One vertical shaft drives two tables 2 mm each way in opposite directions at 1,390 turns a minute, through two connecting rods that load it with 350 N each. Heights start at the lower face of the lower bearing, a 6303 (17 mm bore, 14 high). A 6004 (20 mm bore, 12 high) sits at 52, with a 38 mm sleeve between them. The rods bring 6005 bearings (25 mm bore, 12 high) at 71 and 91, and a 7 mm spacer fills the space below the first. A pulley with a 14 mm keyed bore, 28 mm long, takes up -39 to -11 and brings up to 3.8 N·m. An M17 × 1 nut tightens the stack from below. We need 300 a year.

Both strokes come from one piece, so they cannot slip out of step: two 25 mm lobes, each 2 mm off centre, half a turn apart. I use 42CrMo4 as sold. Nothing slides or rolls directly on it, so it needs no hardening.

The diameters grow upward, 14, 17 and 20 mm, so each bearing slides on freely until its own ground seat. Between the lobes stand 30 mm shoulders. The nut clamps the lower bearing, sleeve, upper bearing, spacer and first rod bearing up against them. The step from 17 to 20 mm hides 1 mm inside the sleeve, so it cannot take the clamping force. The upper lobe ends 0.2 mm below the top of its ring, and an M6 thread on the lobe's own centre takes a screw and washer.

Stress is low: 350 N × 20 mm bends the 20 mm journal to 9 MPa. The main diameter is turned against a centre, then each lobe in jaws bored off centre.

CAD program (build123d, mm):

```python
"""Eccentric shaft. Its z = 0 lies 14 mm below the lower face of the lower bearing."""

from build123d import *

PITCH = {4: 0.7, 5: 0.8, 6: 1.0, 8: 1.25, 10: 1.5, 12: 1.75, 16: 2.0}
TAP_DRILL = {4: 3.3, 5: 4.2, 6: 5.0, 8: 6.8, 10: 8.5, 16: 14.0}
THREAD_DEPTH = {4: 13, 6: 16, 8: 18, 10: 22}  # of blind holes
LEAD_IN = 0.5
TIGHT = 0.01
THROW = 2
FIXED_BEARING, FLOATING_BEARING, BIG_BEARING = (17, 47, 14, 26.5), (20, 42, 12, 27), (25, 47, 12, 32)  # 6303, 6004, 6005
FIXED_Z, FLOATING_Z, SHAFT_RELIEF = 14, 66, 0.2
SLEEVE_Z = FIXED_Z + FIXED_BEARING[2]
LOBE_Z, LOBE_SHOULDER_D, LOBE_SHORT = (105, 85), 30, 0.2  # right table, left table
MOTOR_SHAFT = (14, 30)
PULLEY_Z = -25
PULLEY_L = 28
KEY, KEY_Z = (5, 5, 18, 3), -14
FIXED_R, JOURNAL_R, RELIEF_R = (FIXED_BEARING[0] + TIGHT) / 2, (FLOATING_BEARING[0] + TIGHT) / 2, (FLOATING_BEARING[0] - SHAFT_RELIEF) / 2
SHAFT_THREAD_Z = (PULLEY_Z + PULLEY_L, FIXED_Z + 1)
JOURNAL = [(MOTOR_SHAFT[0] / 2 - LEAD_IN, PULLEY_Z), (MOTOR_SHAFT[0] / 2, PULLEY_Z + LEAD_IN), (MOTOR_SHAFT[0] / 2, SHAFT_THREAD_Z[0]),
           (FIXED_R - 0.8, SHAFT_THREAD_Z[0]), (FIXED_R, SHAFT_THREAD_Z[0] + 0.8), (FIXED_R, SLEEVE_Z + 1), (RELIEF_R - LEAD_IN, SLEEVE_Z + 1),
           (RELIEF_R, SLEEVE_Z + 1 + LEAD_IN), (RELIEF_R, FLOATING_Z - 2), (JOURNAL_R, FLOATING_Z - 1), (JOURNAL_R, LOBE_Z[1] + LOBE_SHORT)]
LOBE_MIDDLE = (LOBE_Z[0] + LOBE_Z[1] + BIG_BEARING[2]) / 2
LOBE_R, LOBE_FROM, LOBE_TO = (BIG_BEARING[0] + TIGHT) / 2, LOBE_Z[0] - LOBE_MIDDLE, LOBE_Z[0] + BIG_BEARING[2] - LOBE_SHORT - LOBE_MIDDLE
LOBE = [(LOBE_R - 0.3, LOBE_TO), (LOBE_R, LOBE_TO - 0.3), (LOBE_R, LOBE_FROM), (LOBE_SHOULDER_D / 2, LOBE_FROM), (LOBE_SHOULDER_D / 2, 0)]


def section(points):
    """The half section of a round piece."""
    with BuildSketch(Plane.XZ) as half:
        Polygon(*points, align=None)
    return half.sketch


def closed(outline):
    """A turned outline, closed along its axis."""
    return [(0, outline[0][1]), *outline, (0, outline[-1][1])]


def holes(points, diameter, plane=Plane.XY, depth=None):
    with Locations(plane), Locations(*points):
        Hole(diameter / 2, depth)


def blind_threads(points, size, plane, depth=None):
    """Tapped holes, drilled three pitches deeper than their thread."""
    depth = depth or THREAD_DEPTH[size]
    holes(points, size, plane, depth)
    holes(points, TAP_DRILL[size], plane, depth + 3 * PITCH[size])


def keyway(key, diameter, z):
    """A closed keyway toward +x, DIN 6885 form A."""
    with BuildSketch(Plane.YZ.offset(diameter / 2 - key[3])) as slot:
        with Locations((0, z)):
            SlotOverall(key[2], key[0], rotation=90)
    return slot.sketch


with BuildPart() as lobe:
    revolve(section(closed(LOBE)), Axis.Z)
with BuildPart() as piece:
    revolve(section(closed(JOURNAL)), Axis.Z)
    with Locations(Pos(THROW, 0, LOBE_MIDDLE), Pos(-THROW, 0, LOBE_MIDDLE) * Rot(180, 0, 0)):
        add(lobe.part)
    blind_threads([(THROW, 0)], 6, Plane.XY.offset(LOBE_MIDDLE + LOBE_TO))
    extrude(keyway(KEY, MOTOR_SHAFT[0], KEY_Z), KEY[1], mode=Mode.SUBTRACT)

result = piece.part
```
